Design the locking slide of a robot coupling; two work from opposite sides. Locked state: x from the slide's axis toward the robot, y outward from the clamping pin's axis.

It runs greased in a 22 mm bore, closed at y = 62 but for a vent. The pin's socket opens the bore inside y = 19, and a window at y = 33.5 to 48.5 admits air at 6 bar, which must not escape past the slide. The pin has a 36 mm head and a 24 mm neck. The head's flank leans 8° and passes x = 2.94 at y = 18.

A 10 mm roller, upright, drives the slide. Its centre is at x = 2.8, y = 41. It goes 5.2 back to unlock, when the head must pass, and 3.5 forward if no pin is there. It enters from the rear at assembly.

The pin may arrive 0.5 mm short. It pulls with 13.7 kN per slide; the roller pushes inward with 3.8 kN. 1,000 a year.

The bore asks for a round bolt: 21.94 mm, turned from 420 stainless. Nose and cam slot are milled, then it is hardened, and skin, wedge and cam are ground.

The nose reaches in to y = 14.8 with a flat 8° wedge, which bears on the head over 2.2 mm. A 1 mm lead-in at 40° in front of it catches a pin up to 1.1 mm short.

The head needs 3.2 mm of withdrawal. A 22° slot alone would give 5.2 × tan 22° = 2.1 mm. So the slot has 22° near the locked place, for force, and then 45°, for travel; with 0.15 mm of play the slide opens 3.46 mm. The opposite wall pulls it out again.

The slot is open at the rear to admit the roller. At its deepest it leaves a 5 mm spine, with 0.3 mm of room for the roller at full forward travel. One O-ring groove on each side of the slot keeps the window's air in.

CAD program (FreeCAD, mm):

```python
"""Slide, placed as in the brief. BORE_X, CAM_X, NOSE_X, NECK_END and wedge_x count from the coupling plane, 20.5 in front of the slide's axis."""

import FreeCAD as App
import Part
from FreeCAD import Vector
from math import cos, radians, sin, tan

LEAD = 0.5  # chamfer of the tail
NECK_D = 24
NECK_END = 22.6
WEDGE_ANGLE = 8
WEDGE_SLOPE = tan(radians(WEDGE_ANGLE))
BORE_D = 22
BORE_X = 20.5
SLIDE_PLAY = 0.06
NOSE_Y, NOSE_X, NOSE_ROOT_Y, NOSE_BACK_Y, TAIL_Y = 14.8, 16.5, 22, 20.5, 56.5
NOSE_LEAD, NOSE_LEAD_ANGLE, NOSE_ROOT_R = 1, 40, 2.8  # with its lead-in the wedge catches a pin that is 1.1 short of home
WEDGE_PRELOAD = 0.04  # the nose stands this far into the pin's wedge; the slide's play and the give of the parts take it up
SLIDE_SEALS_Y = (27.2, 52.3)
GROOVE_W = 2
GLAND = 1.2
CAM_X = 23.3
CAM_Y = 41
CAM_PLAY = 0.15
CAM_END_ROOM = 0.3
ROLLER_D = 10
STROKE, SPARE_STROKE = 5.2, 3.5
FORCE_ANGLE, FAST_ANGLE, FAST_FROM = 22, 45, 2.2
LOCK_WALL, UNLOCK_WALL = (6.4, 1, 5.2), (4.9, 5.2, 0.5)  # the stroke at which each wall's fast section ends, and its two radii
FORCE_SLOPE, FAST_SLOPE = tan(radians(FORCE_ANGLE)), tan(radians(FAST_ANGLE))


def slide_travel(stroke, fast_to=STROKE):
    """How far a slide stands out from its locked place at this stroke of the roller."""
    fast = min(max(stroke, FAST_FROM), fast_to) - FAST_FROM
    return (stroke - fast) * FORCE_SLOPE + fast * FAST_SLOPE


def cam_wall(offset, fast_to, first_r, second_r):
    """A wall of the cam slot, this far beside the roller's way: from the slot's end to its mouth."""
    out, end = [], -SPARE_STROKE - (ROLLER_D / 2 + CAM_END_ROOM) * cos(radians(FORCE_ANGLE))
    for stroke, before, after, radius in ((end, FORCE_ANGLE, FORCE_ANGLE, ROLLER_D / 2),
                                          (FAST_FROM, FORCE_ANGLE, FAST_ANGLE, first_r), (fast_to, FAST_ANGLE, FORCE_ANGLE, second_r),
                                          (BORE_D, FORCE_ANGLE, FORCE_ANGLE, 0)):
        lean, reach = radians(before + after) / 2, offset / cos(radians(before - after) / 2)
        out.append((CAM_X - BORE_X + stroke + reach * sin(lean), CAM_Y - slide_travel(stroke, fast_to) + reach * cos(lean), radius))
    return out


def cam_slot_outline():
    """In the slide: in along the unlocking wall, round the end, and out along the locking wall."""
    return cam_wall(ROLLER_D / 2 + CAM_PLAY, *UNLOCK_WALL)[::-1] + cam_wall(-ROLLER_D / 2, *LOCK_WALL)


def wedge_x(radius):
    """Where the wedge face of the pin's groove lies at this radius."""
    return NECK_END + (radius - NECK_D / 2) * WEDGE_SLOPE


def nose_wedge_x(y):
    """Where the slide's wedge lies, counted from its axis."""
    return wedge_x(y) + WEDGE_PRELOAD - BORE_X


def nose_outline():
    """The slide seen from above, from its front side round the nose to its rear side."""
    r, lead_y = BORE_D / 2, NOSE_Y + NOSE_LEAD
    return [(-r, NOSE_BACK_Y, 0), (NOSE_X - BORE_X, NOSE_Y, 0), (nose_wedge_x(lead_y) - NOSE_LEAD * tan(radians(NOSE_LEAD_ANGLE)), NOSE_Y, 0),
            (nose_wedge_x(lead_y), lead_y, 0), (nose_wedge_x(NOSE_ROOT_Y), NOSE_ROOT_Y, NOSE_ROOT_R), (r, NOSE_ROOT_Y, 0)]


def outline(corners, z):
    """The face inside these corners at this height, each rounded with its radius."""
    points = [Vector(u, v, z) for u, v, radius in corners]
    bends = []  # start, middle and end of each corner's arc
    for i, corner in enumerate(points):
        radius = corners[i][2]
        if radius:
            back = (points[i - 1] - corner).normalize()
            ahead = (points[(i + 1) % len(points)] - corner).normalize()
            half = back.getAngle(ahead) / 2
            inward = (back + ahead).normalize()
            bends.append((corner + back * (radius / tan(half)),
                          corner + inward * (radius / sin(half) - radius),
                          corner + ahead * (radius / tan(half))))
        else:
            bends.append((corner, corner, corner))
    edges = []
    for i, (start, middle, end) in enumerate(bends):
        edges.append(Part.LineSegment(bends[i - 1][2], start).toShape())
        if corners[i][2]:
            edges.append(Part.Arc(start, middle, end).toShape())
    return Part.Face(Part.Wire(edges))


r = (BORE_D - SLIDE_PLAY) / 2
groove_r = BORE_D / 2 - GLAND
profile = [(0, NOSE_Y), (r, NOSE_Y)]
for y in SLIDE_SEALS_Y:
    low, high = y - GROOVE_W / 2, y + GROOVE_W / 2
    profile += [(r, low), (groove_r, low), (groove_r, high), (r, high)]
profile += [(r, TAIL_Y - LEAD), (r - LEAD, TAIL_Y), (0, TAIL_Y), (0, NOSE_Y)]
slide = Part.Face(Part.makePolygon([Vector(x, y, 0) for x, y in profile])).revolve(Vector(0, 0, 0), Vector(0, 1, 0), 360)

through = Vector(0, 0, 2 * BORE_D)
slide = slide.cut(outline(nose_outline() + [(BORE_D / 2, 0, 0), (-BORE_D / 2, 0, 0)], -BORE_D).extrude(through))
slide = slide.cut(outline(cam_slot_outline(), -BORE_D).extrude(through))

result = slide.removeSplitter()
Part.show(result)
```
